- Closes the open end of a small tilting camera case and keeps spray out. 150 a year.
- Datum: where the tilt axis (x) and roll axis (y) cross; the lens looks toward -y.
- The case ends at x -17: 24 mm deep (y) and 23 high, with 2.5 mm outer edges. Its room is 19.5 x 20 mm with 4 mm corners, centred at y -0.75.
- The case's back wall, y 9 to 12, has a 2.6 mm hole at x -13.5 for a 2.2 x 9.5 mm thread-forming screw.
- The camera module inside begins at x -10.
- An arm passes overhead with its underside at z 23.5. It must be cleared at 37 degrees of roll and any tilt.
- Nothing may reach beyond x -23.

The arm overhead shapes this lid. At 37 degrees of roll, a plain rounded end would have its corners at 19 × sin 37° + 13.1 × cos 37° + 2.5 = 24.4 mm, and the arm is at 23.5. I trim the corners to a cone about the tilt axis, 25 mm across at the end face. They then rise to 22.9 mm at any tilt.

The cover part is 4.5 mm thick and continues the case's outline. A plug 1.2 mm deep enters the room with 0.2 mm of play all round and locates it.

One screw holds it, so a lug reaches inside along the back wall and takes the screw in a 1.7 mm hole. The screw reaches 6.5 mm into the nylon and forms its own thread. The lug stops 0.7 mm short of the module.

A dry joint would let spray in. The screw pulls the lug against the back wall, not the cover against the case, so water could creep in through the 0.2 mm gap round the plug. I therefore bed the lid on a 1 mm bead of sealant that doesn't set, laid round the foot of the plug and lug. The cover is pressed home by hand while the screw is driven, and what squeezes out is wiped off. The lid can still be taken off.

Cone, plug and lug in one small piece suit powder printing, which needs no tool at this volume.

The part in build123d (millimetres):

```python
"""Camera lid. It is bedded on a sealant that doesn't set."""

import math
from build123d import *

TAPPING_PILOT = 1.7
CAMERA_LEFT, CAMERA_RIGHT, CAMERA_H, CAMERA_R = -21.5, 15.2, 23, 2.5
CAMERA_DEPTH, CAMERA_WALL, ROOM_R, LID_X, LID_SCREW_X = 24, 1.5, 4, -17, -13.5
ROLL_RANGE = 37
CAMERA_END_D = 25  # the lid's corners are cut to a cone, which passes under the pan arm at full roll and any tilt
MODULE_BACK = 9
LOW = (Align.CENTER, Align.CENTER, Align.MIN)
CUT = Mode.SUBTRACT
MIDDLE = [(0, 0)]


def along_y(d, y0, y1, at=MIDDLE, mode=Mode.ADD):
    """Round bosses or holes at places (x, z)."""
    with Locations(*[Location((x, y0, z), (-90, 0, 0)) for x, z in at]):
        Cylinder(d / 2, y1 - y0, align=LOW, mode=mode)


def block(x0, x1, y0, y1, z0, z1, mode=Mode.ADD):
    with Locations(((x0 + x1) / 2, (y0 + y1) / 2, (z0 + z1) / 2)):
        Box(abs(x1 - x0), abs(y1 - y0), abs(z1 - z0), mode=mode)


def rounded(w, h, r, plane=Plane.XY, at=MIDDLE):
    with BuildSketch(plane) as sketch:
        with Locations(*at):
            RectangleRounded(w, h, r)
    return sketch.sketch


def outline(points, plane=Plane.XY):
    """A sketch through corners (u, v) or (u, v, radius)."""
    if sum(a[0] * b[1] - b[0] * a[1] for a, b in zip(points, points[1:] + points[:1])) < 0:
        points = points[::-1]
    with BuildSketch(plane) as sketch:
        Polygon(*[p[:2] for p in points], align=None)
        for u, v, r in [p for p in points if len(p) == 3 and p[2]]:
            fillet(sketch.vertices().sort_by_distance((u, v, 0))[0], r)
    return sketch.sketch


def camera_body():
    with BuildPart() as body:
        block(CAMERA_LEFT, CAMERA_RIGHT + CAMERA_R + 1, -CAMERA_DEPTH / 2, CAMERA_DEPTH / 2, -CAMERA_H / 2, CAMERA_H / 2)
        fillet(body.edges(), CAMERA_R)
        split(bisect_by=Plane.YZ.offset(CAMERA_RIGHT), keep=Keep.BOTTOM)
        flare = (CAMERA_RIGHT - CAMERA_LEFT + 2) * math.tan(math.radians(ROLL_RANGE))
        cone = [(CAMERA_LEFT, CAMERA_END_D / 2), (CAMERA_RIGHT + 2, CAMERA_END_D / 2 + flare), (CAMERA_RIGHT + 2, 0), (CAMERA_LEFT - 1, 0), (CAMERA_LEFT - 1, CAMERA_END_D / 2)]
        revolve(outline(cone, Plane.XZ), Axis.X, mode=Mode.INTERSECT)
    return body.part


CAMERA_ROOM = (CAMERA_DEPTH / 2 - CAMERA_WALL + MODULE_BACK, CAMERA_H - 2 * CAMERA_WALL)
ROOM_Y = MODULE_BACK - CAMERA_ROOM[0] / 2

depth, high = CAMERA_ROOM
with BuildPart() as lid:
    add(camera_body())
    split(bisect_by=Plane.YZ.offset(LID_X), keep=Keep.BOTTOM)
    extrude(rounded(depth - 0.4, high - 0.4, ROOM_R - 0.2, Plane.YZ.offset(LID_X), [(ROOM_Y, 0)]), 1.2)
    block(LID_X, LID_SCREW_X + 2.8, MODULE_BACK - 8, MODULE_BACK, -3, 3)
    along_y(TAPPING_PILOT, 0, CAMERA_DEPTH, [(LID_SCREW_X, 0)], CUT)

result = lid.part
```
